The terminal box on an outdoor inverter needs a seal between its door and its rim, good for IP66 from -25 to 50 °C.

The rim is 210 × 506 mm outside with R22 corners, and its wall is 3.5 mm thick. Along 140 mm of the bottom side a removable plate forms the rim, flush with the rest. The plate's edge is 5.9 mm wide: it stands out 0.2 mm beyond the wall's outer face and 2.2 mm beyond its inner one. The door has a flat land facing it, from 197 × 493 mm to 220 × 516 mm. Shut, land and rim are 4.5 mm apart, set by hard stops at the two door screws. Those sit on one long side, near the middle, so the free corners may lift another 0.55 mm.

The door is stiff enough for a push of about 0.3 N per mm of seal, no more. It is opened only for wiring and inspection. 20,000 a year.

A soft seal is the only kind this door can close: at 0.3 N/mm round a rim of 1,380 mm the push is already about 415 N on two screws and two hinges. Solid rubber would bow the door, so I use closed-cell EPDM foam.

Free thickness is 6.5 mm. At 4.5 mm that is a squeeze of 31%, and where a corner lifts to 5.05 mm it is still 22%. A thinner strip would have less left to give there.

The strip is 9 mm wide and centred on the rim's wall, so the 3.5 mm edge has 2.75 mm to spare on each side for hinge play and gluing errors. Along the plate only 2.55 mm is left outside and 0.55 mm inside, but a strip that lies 2.75 mm off still covers at least 3.7 mm of that edge. It also fits wholly on the door's land, to which it is glued. I cut it as one closed ring on a steel-rule die, because a joint in a corner is where water would start. The push per millimetre wants a check on a sample, on an edge of 3.5 mm and on one of 5.9 mm, since the plate presses on 1.7 times the width.

The part in build123d (millimetres):

```python
"""Door gasket."""

from build123d import *

BOX = (210, 506, 22)
BOX_T = 3.5
DOOR_GASKET_W = 9
DOOR_GASKET_T = 6.5
ACROSS = {"x": (Plane.YZ, 1), "y": (Plane.XZ, -1), "z": (Plane.XY, 1)}
CUT = Mode.SUBTRACT


def oblong(width, height, radius=0, at=((0, 0),)):
    with BuildSketch() as sketch:
        with Locations(*at):
            if radius >= min(width, height) / 2:
                SlotOverall(max(width, height), min(width, height), rotation=90 * (height > width))
            elif radius:
                RectangleRounded(width, height, radius)
            else:
                Rectangle(width, height)
    return sketch.sketch


def grown(size, by):
    """A rounded rectangle's width, height and radius, offset all round."""
    return size[0] + 2 * by, size[1] + 2 * by, size[2] + by


def band(size, width, at=((0, 0),)):
    """A closed strip about a rounded rectangle."""
    with BuildSketch() as sketch:
        add(oblong(*grown(size, width / 2), at))
        add(oblong(*grown(size, -width / 2), at), mode=CUT)
    return sketch.sketch


def pad(sketch, start, end, along="z", draft=0, mode=Mode.ADD):
    """Extrudes a sketch along an axis, narrowing from start by the draft. Sketches across x are in (y, z), across y in (x, z)."""
    plane, way = ACROSS[along]
    with BuildPart() as feature:
        extrude(sketch, amount=abs(end - start), dir=(0, 0, 1), taper=draft)
        if way * (end - start) < 0:
            mirror(about=Plane.XY, mode=Mode.REPLACE)
    add(plane.offset(way * start) * feature.part, mode=mode)


BOX_RIM = grown(BOX, -BOX_T / 2)

with BuildPart() as part:
    pad(band(BOX_RIM, DOOR_GASKET_W), 0, -DOOR_GASKET_T)

result = part.part
```
